At the far end of a belt axis, an idler wheel is pulled outward to tension the belt. This part closes the housing's end and takes that pull. Datum: the housing's end face, its middle and its underside.
- Housing: 140 wide, 138 high, with an opening 88 wide from height 6 to 128. Four M8 at ±55, heights 12 and 114, hold part and housing to the axis.
- Wheel: 118 mm across, axle at height 67, normally 65 mm inside the datum. It may move 13 mm further out.
- Two M10 tension screws at ±55, height 67, pull on the axle with up to 10 kN each. Behind them the housing has a slot 30 mm high.
- The screws must not work loose, and no head may stand proud.
- It may stand out 20 mm at most.
- Indoors; 200 a year.

This is a flat plate with pockets from both faces and holes from the sides, so it is milled from 6061-T6 plate. The cover is 15 thick and the pads on its inner face add 2, which makes 17, so the plate is 20 thick.

Fully out, the wheel's rim comes 7 mm past the housing's end. A pocket 9 deep, 88 wide and 72 high leaves it 2 mm. Above and below the pocket, raised pads 2 mm high fit into the housing's opening and centre the cover.

The M10 heads are sunk 10 mm, flush with the outside. An M5 thread from each side meets the head at half its height; a set screw there locks it.

Sinking the heads leaves only 5 mm under them, over the 30 mm slot. Shear round a 16 mm head is 10,000 / (π × 16 × 5) = 40 MPa, but bending across the slot should be tested. The four M8 heads lie 9 mm deep in notches that open to the sides.

The model, in CadQuery:

```python
"""Idler cover."""

import math
import cadquery as cq

THREAD = {4: (0.7, 3.3, 4.5, 7, 8, 3), 5: (0.8, 4.2, 5.5, 8.5, 10, 4), 6: (1, 5, 6.6, 10, 11, 5), 8: (1.25, 6.8, 9, 13, 14, 6), 10: (1.5, 8.5, 11, 16, 18, 8)}
BODY_W = 140
BODY_H = 138
BODY_R = 3
SIDE = BODY_W / 2
TIE_X = 55
TIE_Z = (12, 114)
TIE_SINK = 9
TIES = [(s * TIE_X, z) for s in (-1, 1) for z in TIE_Z]
AXIS_Z = 67
COVER_T = 15
COVER_EDGE = 1.5
COVER_PILOT = 2
ROOM_W, ROOM_H, ROOM_R = 88, 122, 3
STOP_R = 7
NOTCH_W = 16
TENSION_SINK = 10
TAKE_UP_H, TAKE_UP_DEPTH = 72, 9  # room for the idler's rims in the cover
SIDES = (-1, 1)
LOCK_Y = TENSION_SINK / 2 - COVER_T


def make_drive_cover():
    cover = (
        cq.Workplane("XZ", origin=(0, 0, BODY_H / 2))
        .rect(BODY_W, BODY_H)
        .extrude(COVER_T)
        .edges("|Y")
        .fillet(BODY_R)
        .faces("<Y")
        .edges()
        .chamfer(COVER_EDGE)
    )
    boss = (
        cq.Workplane("XZ", origin=(0, 0, AXIS_Z))
        .rect(ROOM_W - 0.6, ROOM_H - 0.6)
        .extrude(-COVER_PILOT)
        .edges("|Y")
        .fillet(ROOM_R)
    )
    return (
        cover.union(boss)
        .copyWorkplane(cq.Workplane("XZ", origin=(0, -COVER_T, 0)))
        .pushPoints(TIES)
        .cboreHole(THREAD[8][2], THREAD[8][4], TIE_SINK)
    )


take_up = (
    cq.Workplane("XZ", origin=(0, -TAKE_UP_DEPTH, AXIS_Z))
    .rect(ROOM_W, TAKE_UP_H)
    .extrude(-(TAKE_UP_DEPTH + COVER_PILOT))
    .edges("|Y")
    .fillet(STOP_R)
)
lock = cq.Workplane("YZ", origin=(TIE_X, LOCK_Y, AXIS_Z)).circle(5 / 2).extrude(SIDE - TIE_X)

front = cq.Workplane("XZ", origin=(0, -COVER_T, 0))
cover = (
    make_drive_cover()
    .copyWorkplane(front)
    .pushPoints([(math.copysign(SIDE, x), z) for x, z in TIES])
    .slot2D(2 * (SIDE - TIE_X) + NOTCH_W, NOTCH_W)
    .cutBlind(-TIE_SINK)
    .copyWorkplane(front)
    .pushPoints([(s * TIE_X, AXIS_Z) for s in SIDES])
    .cboreHole(THREAD[10][2], THREAD[10][4], TENSION_SINK)
    .cut(take_up)
    .cut(lock)
    .cut(lock.mirror("YZ"))
)

result = cover
```
